Each of the two tines of a robot's ware fork bolts up against a piece at the bottom of the fork holder. Measure from the inner face of the upright wall that carries this piece: the wall is 10 mm thick and 164 long, and a 10 mm thick stiffener comes down at each of its ends. Tines are 20 mm thick and run along the wall. Two M10 × 30 screws from below hold each one, 42 mm out from the datum and 84 apart. A tine carries half of 80 kg, centred up to 200 mm from the middle of the wall; allow double for motion. Keep within 80 mm of the datum, so that the ware isn't touched. 80 a year; tines are changed on site.

The tine tries to peel away at one end, so the foot should give it a long, flat seat. I make it as long as the wall, 164 mm, from S235 plate that is laser-cut and welded to wall and stiffeners.

With 392 N acting 200 mm from the middle, the tine pivots on the far end of its seat, and the nearer screw pulls with about 0.8 kN, or 1.6 kN in motion. That screw stands 32 mm from the wall's outer face. On a strip some 64 mm wide, 10 mm of plate sees about 48 MPa.

The 10 mm also suits the screws. After passing 20 mm of tine they have 10 mm left, and the thread takes all of it, right through the plate. Tapping the foot means that nobody needs to hold nuts above it on site. It is 72 mm wide, which leaves 30 mm outside the screws.

The part in build123d (millimetres):

```python
"""Holder foot."""

from math import acos, atan2, cos, degrees, dist, radians, sin, tan
from typing import NamedTuple
from build123d import *

DOWN = (0, 0, -1)
FAR = (0, 1, 0)
RIGHT = (1, 0, 0)
PITCH = {3: 0.5, 4: 0.7, 5: 0.8, 6: 1, 8: 1.25, 10: 1.5, 12: 1.75, 16: 2, 20: 2.5}
CORE = {3: 2.5, 4: 3.3, 5: 4.2, 6: 5, 8: 6.8, 10: 8.5, 12: 10.2, 16: 14, 20: 17.5}
STOCK = 3  # on cast faces that are machined
LEAD = 0.8  # lead-in chamfer of bores, spigots and shaft ends
EDGE_BREAK = 0.5  # ground off the cut edges that a hand meets
CORD, GROOVE_WIDTH, GROOVE_DEPTH = 3, 4, 2.3  # O-rings in faces, squeezed by 23%


class Holes(NamedTuple):
    """Like holes: their mouths, and the way out of the metal. kind: drill, tap, tap through, ream or ream blind."""
    at: list
    out: tuple
    d: float
    depth: float
    kind: str = "drill"
    sink: tuple = ()
    fine: float = 0

    @property
    def pitch(self):
        return self.fine or PITCH[self.d]

    @property
    def drill(self):
        if "ream" in self.kind:
            return round(self.d - (0.2 if self.d < 13 else 0.5), 1)
        return self.d if "tap" not in self.kind else self.d - self.fine if self.fine else CORE[self.d]

    @property
    def blind(self):
        return self.kind in ("tap", "ream blind")

    @property
    def drilled(self):
        return self.depth + (2 * self.pitch if self.kind == "tap" else 0.5 * self.blind)


class Bore(NamedTuple):
    """A face of diameter `face` at `at`, and steps (diameter, depth) below it; the last may be open."""
    at: tuple
    out: tuple
    face: float
    steps: tuple = ()
    open: bool = False


class Spigot(NamedTuple):
    """Round steps (diameter, depth) that stand below `at`, cleared out to the diameter `clear`."""
    at: tuple
    out: tuple
    clear: float
    steps: tuple


class Groove(NamedTuple):
    """The seat of an O-ring in a face; the ring lies against its outer wall."""
    at: tuple
    out: tuple
    bore: float

    @property
    def middle(self):
        return self.bore + 2 * CORD - GROOVE_WIDTH


class Flat(NamedTuple):
    """A milled pad about `at`, with the stock that stands over it."""
    at: tuple
    out: tuple
    length: float
    width: float
    stock: float = STOCK
    corner: float = 25


def polar(r, angle, x=0, y=0):
    return x + r * cos(radians(angle)), y + r * sin(radians(angle))


HOLDER_XS = (-92, 140)
HOLDER_Y = 82
HOLDER_PLATE = 10
HOLDER_GAP = 68
HOLDER_FOOT = HOLDER_XS[1] - HOLDER_GAP
TINE_TAPS = Holes([(42, y, 0) for y in (-42, 42)], DOWN, 10, HOLDER_PLATE, "tap through")


def outline(points):
    return Face(Wire.make_polygon([(x, y, 0) for x, y in points]))


def half_section(points):
    """Points (radius, z), to be revolved about z."""
    points = [p for k, p in enumerate(points) if dist(p, points[k - 1]) > 1e-6]
    return Face(Wire.make_polygon([(r, 0, z) for r, z in points]))


def spun(points):
    return Solid.revolve(half_section(points), 360, Axis.Z)


def tube(outside, inside, z0, z1):
    return spun([(inside / 2, z0), (outside / 2, z0), (outside / 2, z1), (inside / 2, z1)])


def belt(circles):
    """The outline that runs anticlockwise round circles (x, y, r); it is hollow where r is negative."""
    normals = [degrees(atan2(b[1] - a[1], b[0] - a[0]) - acos((a[2] - b[2]) / dist(a[:2], b[:2]))) for a, b in zip(circles, [*circles[1:], circles[0]])]
    edges = []
    for k, (x, y, r) in enumerate(circles):
        start, end, after = normals[k - 1], normals[k], circles[(k + 1) % len(circles)]
        turn = (end - start) % 360 if r > 0 else -((start - end) % 360)
        edges += [Edge.make_three_point_arc(*(polar(r, start + turn * t, x, y) for t in (0, 0.5, 1))), Edge.make_line(polar(r, end, x, y), polar(after[2], end, *after[:2]))]
    return Face(Wire(edges))


def rounded(corners):
    """An anticlockwise polygon whose corners (x, y, r) are rounded."""
    circles = []
    for k, (x, y, r) in enumerate(corners):
        a, b = ((Vector(*corners[j % len(corners)][:2]) - Vector(x, y)).normalized() for j in (k - 1, k + 1))
        centre = Vector(x, y) + (a + b) * (r / abs(a.cross(b).Z))
        circles.append((centre.X, centre.Y, r if b.cross(a).Z > 0 else -r))
    return belt(circles)


def oblong(x0, x1, y0, y1, r):
    return rounded([(x0, y0, r), (x1, y0, r), (x1, y1, r), (x0, y1, r)])


def facing(at, out):
    """The place whose z points along `out`."""
    return Location(Plane(at, RIGHT if abs(out[0]) < 1e-9 else FAR, out))


def prism(face, z0, z1):
    return Pos(0, 0, z0) * Solid.extrude(face, (0, 0, z1 - z0))


def cutters(feature):
    """What a hole pattern, groove, flat, bore or spigot takes away."""
    if isinstance(feature, Holes):
        r, depth, over = feature.d / 2, feature.depth, 6 if feature.sink else 1
        mouth = [(feature.sink[0] / 2, over), (feature.sink[0] / 2, -feature.sink[1]), (r, -feature.sink[1])] if feature.sink else [(r, over)]
        core = feature.drill / 2
        end = [(r, -depth), (core, -depth), (core, -feature.drilled), (0, -feature.drilled - core * tan(radians(20)))] if feature.blind else [(r, -depth - 1), (0, -depth - 1)]
        tool = spun([(0, over), *mouth, *end])
        return [facing(at, feature.out) * tool for at in feature.at]
    if isinstance(feature, Groove):
        return [facing(feature.at, feature.out) * tube(feature.middle + GROOVE_WIDTH, feature.middle - GROOVE_WIDTH, -GROOVE_DEPTH, 1)]
    if isinstance(feature, Flat):
        pad = oblong(-feature.length / 2, feature.length / 2, -feature.width / 2, feature.width / 2, feature.corner)
        return [facing(feature.at, feature.out) * prism(pad, 0, feature.stock + 1)]
    points, z = [], 0
    for d, depth in feature.steps:
        points += [(d / 2 + (LEAD if isinstance(feature, Bore) else -LEAD), z), (d / 2, z - LEAD), (d / 2, -depth)]
        z = -depth
    if isinstance(feature, Spigot):
        return [facing(feature.at, feature.out) * spun([*points, (feature.clear / 2, z), (feature.clear / 2, 0)])]
    rim = feature.face / 2 or points[0][0]
    end = [(points[-1][0], z - 1), (0, z - 1)] if feature.open else [(0, z)]
    return [facing(feature.at, feature.out) * spun([(0, 3 * STOCK), (rim, 3 * STOCK), (rim, 0), *points, *end])]


def machine(*features):
    """Cuts bores, flats and then holes into the piece that is being built."""
    for feature in features:
        if not isinstance(feature, Holes):
            add(cutters(feature), mode=Mode.SUBTRACT)
    holes = [tool for feature in features if isinstance(feature, Holes) for tool in cutters(feature)]
    if holes:
        add(holes, mode=Mode.SUBTRACT)


def plate(face, thickness, *features, holes=(), broken=None):
    """A flat piece on z = 0, with cut holes (x, y, diameter) and machined features; `broken` picks the edges of each side that are broken."""
    with BuildPart() as part:
        with BuildSketch():
            add(face)
            for x, y, d in holes:
                with Locations((x, y)):
                    Circle(d / 2, mode=Mode.SUBTRACT)
        extrude(amount=thickness)
        if broken:
            chamfer([edge for side in part.faces().filter_by(Plane.XY) for edge in broken(side)], EDGE_BREAK)
        machine(*features)
    return part.part


def centred(length, width, r=0):
    return oblong(-length / 2, length / 2, -width / 2, width / 2, r) if r else outline([(a * length / 2, b * width / 2) for a, b in ((-1, -1), (1, -1), (1, 1), (-1, 1))])


result = plate(Pos(HOLDER_FOOT / 2, 0) * centred(HOLDER_FOOT, 2 * HOLDER_Y), HOLDER_PLATE, TINE_TAPS)
```
